Two of these blades per drone carry the battery current from a slide-in pack to the main board: 18 A at full throttle, 24 A at peak. We need 200,000 a year.

Datum in mm: the board's underside is z 0, and the centre of its solder slot is y 0, with y towards the pack. The board is 1.0 thick and the slot 3.9 x 1.1. Below it a plastic holder has a pocket centred on y 0, from z -3 to -17 and 4.76 long at its foot. A slot from z -12.1 up, 1.04 wide there, lets the blade out. The pack's socket accepts a blade 0.8 thick and up to 3.6 high, centred on z -10.2. Its funnelled face stands at y 5.9 when home, and its slot is 6 deep. The pack is plugged and pulled hundreds of times, and that force must go mainly into the holder.

The blade can be flat, so I blank it from 0.8 mm brass strip, with no bends to hold in tolerance. Tumbling takes off the burrs that would scrape the socket, and 0.8 µm of hard gold over 2 µm of nickel keeps the contact clean. A mere gold flash would wear through long before hundreds of pluggings, and zinc from the brass would creep through it.

The tongue is 3 mm high, which gives 2.4 mm² and 18 / 2.4 = 7.5 A/mm² at full throttle. It reaches y 11, so it enters the socket by 5.1 mm and stops 0.9 mm short of the slot's end. Its tip has 1 mm corners to find the funnel.

The shank is 4.6 mm wide and runs down to z -14.4, past the tongue. Its foot has about 0.1 mm of play each way in the pocket. Until it touches, the solder takes the whole push or pull, while the board lets the blade tilt by about half a degree. The foot's 1 mm corners put the touch at z -13.4, so of any further force the holder takes about 10.2 / 13.4 = 76%, and the solder the rest. Whether the holder takes most of the whole depends on how easily the board tilts, so plug and pull a first lot some hundreds of times and look for cracks in the solder.

At the top the blade narrows to a 3 mm tail that stands 1 mm above the board for soldering. The shoulders bear under the board and set the height.

The part in build123d (millimetres):

```python
"""Battery contact. Here y is the datum's y - 9.5 and z is the datum's z + 29.2; the blade is drawn flat, with these two along the sketch's x and y."""

from build123d import *

CONTACT_T = 0.8
CONTACT_W = 3
CONTACT_Y = -9.5
CONTACT_Z = 19
CONTACT_TIP = 1.5
CONTACT_SHANK = 4.6
CONTACT_TOE_Z = 14.8
BOARD_Z = 29.2
BOARD_T = 1.0


def contact_outline():
    """Battery blade, as (y, z, corner radius): a toe for the holder, a tongue for the pack, a shoulder under the board and a solder tail."""
    h, s, y, z, top = CONTACT_W / 2, CONTACT_SHANK / 2, CONTACT_Y, CONTACT_Z, BOARD_Z + BOARD_T + 1
    return [(y - s, CONTACT_TOE_Z, 1), (y + s, CONTACT_TOE_Z, 1), (y + s, z - h, 0.4), (CONTACT_TIP, z - h, 1), (CONTACT_TIP, z + h, 1), (y + s, z + h, 0.8), (y + s, BOARD_Z, 0),
            (y + h, BOARD_Z, 0), (y + h, top, 0.5), (y - h, top, 0.5), (y - h, BOARD_Z, 0), (y - s, BOARD_Z, 0)]


with BuildPart() as blade:
    with BuildSketch() as outline:
        Polygon(*[(y, z) for y, z, _ in contact_outline()], align=None)
        for y, z, r in contact_outline():
            if r:
                fillet(outline.vertices().sort_by_distance((y, z, 0))[0], r)
    extrude(amount=CONTACT_T)

result = blade.part
```
